A springy bumper strap runs under a pool cleaner's two tubes, and its upper end needs something to hold on to. That is the arch. It also carries a small float above the tubes.

Coordinates: x along the tubes, z across them. The tubes are 42 in diameter, centred at z = ±27. The head they end in has a round crown of 24 radius about z = 27, from x = 593 (at its top) to 642. A post 26 × 16 stands on it at x = 621, up to z = 58; fix the arch here for good.

The strap ends in two barbed prongs at x = 402, with their outer faces at y = ±20, each 4.4 along x and 3.4 across, with 1.3 barbs pointing outward. Its shoulders stop at z = −64, and the barbs catch 2.6 above that. It must come off by hand.

The float is the part of an egg, 104 long and 56 thick, that stands above the arch: a hollow shell, open below, which the arch must close watertight. The egg's axis starts at x = 553, z = 82 and dips 19° toward the head.

A 30 N bump at the upper end of the strap's rollers sends about 26 N here. Sun, chlorine; 60,000 a year.

The arch has to get from below the tubes to above them, so I let it straddle them. It is a shallow curved channel, up to about 70 mm wide, with a slot through which both tubes pass. The slot is 43.5 mm wide at its foot and widens upward, so the 42 mm tubes stay clear.

What is left beside the tubes are two rails. Their skin is 3 mm, thickening to 4.2 mm beads at the edges, which stiffens them against the strap's 26 N. Alone they would not hold it: at the top of the slot its lever is about 107 mm, and 26 × 107 = 2,800 N·mm on a section modulus of about 48 mm³ for both rails is 58 MPa, where ASA yields near 45. But they give, and once the slot's foot has risen 4 mm it rests on the lower tube. From there the lever is only about 29 mm and the stress about 20 MPa, so they hold.

At the lower end a flat clasp, 2.5 mm thick, lies at z = −64. Its two slots take the strap's prongs, with room beside each for the barb to spring through and to be pressed back. Cheeks close the clasp at both sides.

At the upper end a saddle follows the head's crown and encloses the post with a 0.05 mm cement gap, so the joint is held by shape as well as by cement. Above it the channel is unbroken and closes the float.

ASA suits sun, cement and the welded float. A plain two-plate tool makes it.

CAD program (CadQuery, mm):

```python
"""Arch."""

from math import hypot
import cadquery as cq

WALL, DRAFT, GAP = 2.5, 1, 0.2
FAR = 400
TUBE_Z = 27
SOCKET_R, BORE_DRAFT = 24, 0.6
CEMENT_GAP = 0.05
SLEEVE_WALL_X = 579
SLEEVE_END = 642
KEEL_X, KEEL_L, KEEL_W, KEEL_WALL = 621, 26, 16, 2
ARCH_ROWS = [(378, -101, 27, 9), (400, -74, 28, 9), (422, -44, 30, 13), (446, -13, 32, 16), (473, 18, 33, 17), (503, 47, 32, 16), (533, 71, 30, 14), (560, 85, 28, 14),
             (585, 88, 26, 13), (609, 82, 23, 10), (633, 69, 17, 6), (654, 54, 9, 1)]
ARCH_SLOT_Y, ARCH_SLOT_END, SLOT_FOOT_Z, ARCH_END = 22.5, 533, -52, 652
CLASP_X, CLASP_Z, CLASP_Y = 411, -64, 32
CLASP_CHEEK = [(395, -61), (411, -52), (417, -49), (417, -59), (395, -82)]
CHANNEL_T = 3
CHANNEL_BEAD = 4.2
CLASP_PRONG_X = 402
CLASP_PRONG_Y = 20
PRONG_T = 4.4
PRONG_W = 3.4
PRONG_BARB = 1.3


def through(rows, t):
    """The row at t, from 0 to 1, on the natural cubic spline through evenly stepped rows."""
    n = len(rows) - 1
    k = min(max(int(t * n), 0), n - 1)
    s, row = t * n - k, []
    for v in zip(*rows):
        bend, pivot = [0.0] * (n + 1), [0.0] * (n + 1)
        for i in range(1, n):
            pivot[i] = 1 / (4 - pivot[i - 1])
            bend[i] = (v[i - 1] - 2 * v[i] + v[i + 1] - bend[i - 1]) * pivot[i]
        for i in range(n - 2, 0, -1):
            bend[i] -= pivot[i] * bend[i + 1]
        row.append((1 - s) * v[k] + s * v[k + 1] + ((1 - s) ** 3 - (1 - s)) * bend[k] + (s**3 - s) * bend[k + 1])
    return row


def steps(count, start=0.0, end=1.0):
    return [start + (end - start) * i / (count - 1) for i in range(count)]


def curve(points):
    return cq.Edge.makeSpline(points, parameters=[float(i) for i in range(len(points))])


def box(x0, x1, y0, y1, z0, z1):
    return cq.Workplane("XY", origin=(x0, y0, z0)).box(x1 - x0, y1 - y0, z1 - z0, centered=False)


def keel(inset, draft, height):
    profile = cq.Sketch().rect(KEEL_L - 2 * inset, KEEL_W - 2 * inset).vertices().fillet(5 - inset)
    return cq.Workplane("XY", origin=(KEEL_X, 0, TUBE_Z + SOCKET_R - 4)).placeSketch(profile).extrude(height + 4, taper=draft)


def head_crown(swell):
    return cq.Workplane("YZ", origin=(SLEEVE_WALL_X, 0, TUBE_Z)).circle(SOCKET_R + swell).extrude(SLEEVE_END - SLEEVE_WALL_X)


def channel_line(rows, t, side, reach=1.0, count=13):
    """Points across the channel at t: on its hollow face (side 1), its middle (0) or its back (-1)."""
    x, z, half, depth = through(rows, t)
    (x0, z0, *_), (x1, z1, *_) = through(rows, t - 1e-4), through(rows, t + 1e-4)
    out, points = cq.Vector(z1 - z0, 0, x0 - x1).normalized(), []
    for s in steps(count, -reach, reach):
        rest = max(1 - s * s, 0)
        rise, thick = -4 * depth * s * rest / half, (CHANNEL_BEAD - (CHANNEL_BEAD - CHANNEL_T) * min(2 * rest, 1)) / 2
        points.append(cq.Vector(x, half * s, z) + out * (depth * rest**2) + (cq.Vector(0, rise, 0) - out) * (side * thick / hypot(1, rise)))
    return points


def channel(rows):
    wires = []
    for t in steps(2 * len(rows) + 1):
        hollow, middle, back = (channel_line(rows, t, side) for side in (1, 0, -1))
        bead = cq.Vector(0, CHANNEL_BEAD / 2, 0)
        wires.append(cq.Wire.assembleEdges([
            curve(hollow),
            cq.Edge.makeThreePointArc(hollow[-1], middle[-1] + bead, back[-1]),
            curve(back[::-1]),
            cq.Edge.makeThreePointArc(back[0], middle[0] - bead, hollow[0]),
        ]))
    return cq.Workplane(obj=cq.Solid.makeLoft(wires))


def under_channel(rows, margin):
    """All that lies under the middle of the channel, which is carried on past the rails by margin half widths."""
    wires = []
    for t in steps(2 * len(rows) + 1):
        line = channel_line(rows, t, 0, 1 + margin, 13 + round(12 * margin))
        ridge = line[0] + line[-1] - line[len(line) // 2]
        wires.append(cq.Wire.assembleEdges([curve(line), cq.Edge.makeLine(line[-1], ridge), cq.Edge.makeLine(ridge, line[0])]))
    skin = max(cq.Solid.makeLoft(wires).Faces(), key=lambda f: f.Area())  # the broad face, below the ridge
    return cq.Workplane(obj=cq.Solid.extrudeLinear(skin, cq.Vector(0, 0, -FAR)))


def arch_slot():
    r = ARCH_SLOT_Y - 0.75
    return (
        cq.Workplane("XY", origin=(0, 0, SLOT_FOOT_Z))
        .moveTo(ARCH_SLOT_END - 240, -r)
        .lineTo(ARCH_SLOT_END - r, -r)
        .threePointArc((ARCH_SLOT_END, 0), (ARCH_SLOT_END - r, r))
        .lineTo(ARCH_SLOT_END - 240, r)
        .close()
        .extrude(180, taper=-BORE_DRAFT)
    )


def prong_slot():
    return box(CLASP_PRONG_X - PRONG_T / 2 - GAP, CLASP_PRONG_X + PRONG_T / 2 + GAP, CLASP_PRONG_Y - PRONG_W - PRONG_BARB - 0.6, CLASP_PRONG_Y + 0.1, CLASP_Z - 5, CLASP_Z + 5)


under_arch = under_channel(ARCH_ROWS, 0.5)
saddle = keel(-KEEL_WALL, -DRAFT, 30).intersect(under_arch).cut(head_crown(CEMENT_GAP))  # sits on the head's crown, round its keel
socket = keel(-CEMENT_GAP, BORE_DRAFT, 25).intersect(under_arch.translate((0, 0, -CHANNEL_T / 2)))
over_clasp = cq.Workplane("XY", origin=(CLASP_X, 0, CLASP_Z + WALL)).rect(60, 2 * (CLASP_Y - 2.8)).extrude(20, taper=-DRAFT)
cheek = (
    cq.Workplane("XZ")
    .polyline(CLASP_CHEEK)
    .close()
    .extrude(1.4, both=True)
    .translate((0, 0, -CLASP_Z))
    .rotate((0, 0, 0), (1, 0, 0), DRAFT)
    .translate((0, CLASP_Y - 1.4, CLASP_Z))
    .cut(over_clasp)
)
clasp = box(CLASP_PRONG_X - 6, CLASP_X + 20, 1.5 - CLASP_Y, CLASP_Y - 1.5, CLASP_Z, CLASP_Z + WALL).cut(under_arch)

result = (
    channel(ARCH_ROWS)
    .cut(box(350, 450, -50, 50, -130, CLASP_Z))
    .cut(box(ARCH_END, 700, -50, 50, 0, 100))
    .cut(arch_slot())
    .union(clasp)
    .union(cheek)
    .union(cheek.mirror("XZ"))
    .cut(prong_slot())
    .cut(prong_slot().mirror("XZ"))
    .union(saddle)
    .cut(socket)
)
```
